- Keeps water out of a drone's flight-computer case, between case and flat lid.
- Datum: case centre, mm.
- Case rim: 103 × 69 outside, about 1.75 wide. M3 screws at (±48, ±26) and, in small ears, at (0, ±35).
- Three plug sockets, about 11 × 8, rise through the lid at (0, 24) and (±12, −24). The lid's windows are 14 × 11.5, so they leave a gap.
- Four aerial leads, 1.13 thick, come out at (±25, 24) and (±37, 24), through 5 mm holes in the lid. Each ends in a U.FL plug, about 3 wide and 2 high, that clips to the board inside and has to be threaded through lid and gasket.
- A breather membrane on the lid's centre needs an open path 5 wide.
- The lid comes off for service and must go back on without fiddling.
- Outdoors, daily hose wash.
- 6,000 a year.

Water has eight ways in: the rim, three sockets and four leads. A ring would close only the first, so the gasket is a whole sheet that covers the lid and closes them all, with a dab of silicone at each lead.

Its windows are 10.4 × 7.2 mm, smaller than the sockets, so the rubber grips each one inside the lid's wider window. The aerial holes are 1 mm for 1.13 mm leads. A 5 mm hole in the middle leaves the breather open.

The outline is 106 × 72 mm, so it overhangs the narrow rim and tolerates some misplacing. Two ears follow the middle screws.

The material is 2 mm EPDM, squeezed by a fifth to 1.6 mm. Everything is cut through one flat sheet, so a steel-rule die makes it in a stroke. An adhesive face holds it under the lid, and the two come off and go back as one.

A plug 3 mm wide would tear a plain 1 mm hole. Each of the four therefore has a slit across it, 4 mm long overall, which lets the plug through and stays within the lid's 5 mm hole. The slit won't shut tightly round the lead, so a dab of neutral-cure silicone goes into the lid's hole when the lid is first screwed down, and stays there. The wiring's designer is asked to make each lead 30 mm longer, with the spare length coiled under the lid. For service the lid then lifts far enough to unclip the four plugs, and comes away with the leads still in it, so nothing has to be threaded or sealed again.

The model, in FreeCAD:

```python
"""Flight gasket."""

import math

import FreeCAD as App
import Part
from FreeCAD import Vector

GASKET = 2
CASE_W = 104
CASE_L = 70
LID_EAR = 4
LID_SCREWS = [(x, y) for x in (48, -48) for y in (26, -26)] + [(0, CASE_L / 2), (0, -CASE_L / 2)]
BREATHER_HOLE = 5
FLIGHT_PORTS = {"supply": (0, 24), "obstacle radar": (-12, -24), "ground radar": (12, -24)}
AERIAL_PORTS = (26, 14)
AERIAL_RISE = 11
AERIAL_SLIT = (4, 0.1)  # lets a lead's plug through; a knife's cut, drawn 0.1 wide
CENTRE = [(0, 0)]


def corners(x, y):
    return [(x, y), (-x, y), (-x, -y), (x, -y)]


def both_sides(points):
    """The points and their mirror images across x = 0, in order round an outline."""
    return [*points, *[(-p[0], *p[1:]) for p in reversed(points) if p[0]]]


def outline(points, r=0):
    """A flat face through the points, with corners of radius r."""
    points = [Vector(x, y, 0) for x, y in points]
    if not r:
        return Part.Face(Part.makePolygon(points + points[:1]))
    arcs = []
    for i, p in enumerate(points):
        u = (points[i - 1] - p).normalize()
        v = (points[(i + 1) % len(points)] - p).normalize()
        half = u.getAngle(v) / 2
        reach = r / math.tan(half)
        middle = p + (u + v).normalize() * (r / math.sin(half) - r)
        arcs.append((p + u * reach, middle, p + v * reach))
    edges = []
    for i, arc in enumerate(arcs):
        edges.append(Part.LineSegment(arcs[i - 1][2], arc[0]).toShape())
        edges.append(Part.Arc(*arc).toShape())
    return Part.Face(Part.Wire(edges))


def mirrored(points):
    return [*points, *[(-p[0], *p[1:]) for p in points]]


def blank(points, r=0, holes=(), windows=()):
    """A flat blank: its outline, holes as (d, places), and windows."""
    cuts = list(windows)
    for d, places in holes:
        for x, y in places:
            cuts.append(Part.Face(Part.Wire(Part.makeCircle(d / 2, Vector(x, y, 0)))))
    return outline(points, r).cut(cuts).Faces[0]


def window(w, l, at, r=4):
    return outline(corners(w / 2, l / 2), r).translated(Vector(*at, 0))


def flight_cover_blank(plug, aerial, slit=()):
    """With a window of size plug at each socket, a hole of size aerial for each aerial's lead, with any slit across it, and one through which the barometer breathes."""
    aerials = mirrored([(x + AERIAL_RISE, FLIGHT_PORTS["supply"][1]) for x in AERIAL_PORTS])
    x, y = CASE_W / 2 + 1, CASE_L / 2 + 1
    quarter = [(LID_EAR, y + LID_EAR), (2 * LID_EAR, y), (x, y)]
    holes = [(3.4, LID_SCREWS), (aerial, aerials), (BREATHER_HOLE, CENTRE)]
    return blank(both_sides([(u, -v) for u, v in quarter] + quarter[::-1]), 5, holes, [window(*plug, at, 2) for at in FLIGHT_PORTS.values()] + [window(*slit, at, 0) for at in aerials if slit])


def flight_gasket_blank():
    return flight_cover_blank((10.4, 7.2), 1, AERIAL_SLIT)


flat = flight_gasket_blank()
t = GASKET

result = flat.extrude(Vector(0, 0, t))
Part.show(result)
```
